This is the piece at the heart of a two-jaw gripper for wafer cassettes. The drive stands on it and the jaws slide under it.

Origin on the pinion's shaft, mm. From above:
- gear motor: Ø10 bush at the origin, M3 screws at x −25 and 8, y ±9
- camera: M3 at (2, −21) and (22, −21)
- control module: M4 at (64, −29) and (64, 23)
- four hanging posts, M4: (38, 4), (0, 27), (−36, 25), (36, −25)

From below:
- a size 9 rail, M3 at x 14, 34, 54, 74 on y 26, and a second one turned by 180°
- a Ø5 stop pin at (56, −18), and one turned likewise, each standing out 19
- a tray, M3 at (±48, 0)

Each jaw carries 25 N at x 83 and grips with 55 N, about 67 below your part. The housing leaves 200 x 76. Build 60 a year.

One flat plate keeps both rails in a plane, and nearly everything on it is a hole, so it is laser-cut from 6061 and then drilled, tapped and reamed. At 168 x 72 it covers both rails and leaves 2 mm to the housing at each long side.

Thickness comes from the threads and pins. At 5 mm an M3 thread has ten pitches, so the rails and the tray screw straight into the plate, and a 5 mm stop pin is held over its own diameter.

Strength follows easily. A jaw's grip bends the plate beyond the posts by 55 x 0.067 = 3.7 N m, and its load bends it the other way. Across the post holes that is under 20 MPa.

What comes from above passes through clearance holes and is screwed from below, except the module, which has its own M4 threads here.

The model, in build123d:

```python
"""Hand deck. Carries the gear motor, the hand's module, the camera, both rails and the slides' stop pins."""

import math
from collections import namedtuple
from build123d import *

CLEAR = {2.5: 2.9, 3: 3.4, 4: 4.5, 5: 5.5, 6: 6.6, 8: 9, 12: 13.5}
CENTRE = [(0, 0)]


def pair(x, y):
    return [(-x, y), (x, y)]


def four(x, y):
    return pair(x, -y) + pair(x, y)


def shifted(points, x, y):
    return [(u + x, v + y) for u, v in points]


HAND_DECK = (168, 72, 5)
HAND_POSTS = [(38, 4), (0, 27), (-36, 25), (36, -25)]
BELLY_SCREWS = pair(48, 0)
CAMERA_SCREWS = [(2, -21), (22, -21)]
RAIL_Y = 26
RAIL_HOLES = (14, 34, 54, 74)
SLIDE_PIN = (5, 24)
SLIDE_PIN_AT = (56, -18)
GRIP_BOX_X = -8.5
GRIP_MOTOR_SCREWS, GRIP_BUSH, HAND_MODULE_AT = shifted(four(16.5, 9), GRIP_BOX_X, 0), 10, (64, -3)
Case = namedtuple("Case", "long wide high columns rows", defaults=(0, 0))  # a bought box with a screw foot at each end and sockets on top
HAND_MODULE = Case(40, 40, 24, 3, 3)


def feet(case):
    return pair(case.long / 2 + 6, 0)


def feet_across(case, at):
    """The same for a unit that is turned a quarter, and stands at a place."""
    return shifted([(v, u) for u, v in feet(case)], *at)


def turned(points):
    """The given places, and the same turned by 180 degrees about the origin."""
    return points + [(-x, -y) for x, y in points]


def at_z(z):
    return Plane.XY.offset(z)


def pads(plane, d, height, at=CENTRE, mode=Mode.ADD):
    """Round bosses on a plane; a negative height goes against its normal."""
    with Locations(*[plane.location * Pos(u, v, height / 2) for u, v in at]):
        Cylinder(d / 2, abs(height), mode=mode)


def holes(plane, d, depth, at=CENTRE):
    pads(plane, d, depth, at, Mode.SUBTRACT)


def raise_on(plane, sketch, height, mode=Mode.ADD, taper=0):
    """Extrudes a flat sketch from a plane."""
    extrude(plane.location * sketch, amount=abs(height), dir=plane.z_dir * math.copysign(1, height), taper=taper, mode=mode)


def outline(points, radius=0):
    """A polygon with rounded corners."""
    area = sum(a[0] * b[1] - b[0] * a[1] for a, b in zip(points, points[1:] + points[:1]))
    with BuildSketch() as sketch:
        Polygon(*(points if area > 0 else points[::-1]), align=None)
        if radius:
            fillet(sketch.vertices(), radius)
    return sketch.sketch


def oblong(wide, high, radius, at=(0, 0)):
    return outline(shifted([(-wide / 2, -high / 2), (wide / 2, -high / 2), (wide / 2, high / 2), (-wide / 2, high / 2)], *at), radius)


t = HAND_DECK[2]
with BuildPart() as deck:
    raise_on(at_z(0), oblong(*HAND_DECK[:2], 5), t)
    holes(at_z(0), GRIP_BUSH + 0.2, t)
    holes(at_z(0), CLEAR[3], t, GRIP_MOTOR_SCREWS + CAMERA_SCREWS)
    holes(at_z(0), 4, t, feet_across(HAND_MODULE, HAND_MODULE_AT))
    holes(at_z(0), CLEAR[4], t, HAND_POSTS)
    holes(at_z(0), 3, t, turned([(x, RAIL_Y) for x in RAIL_HOLES]) + BELLY_SCREWS)
    holes(at_z(0), SLIDE_PIN[0], t, turned([SLIDE_PIN_AT]))

result = deck.part
```
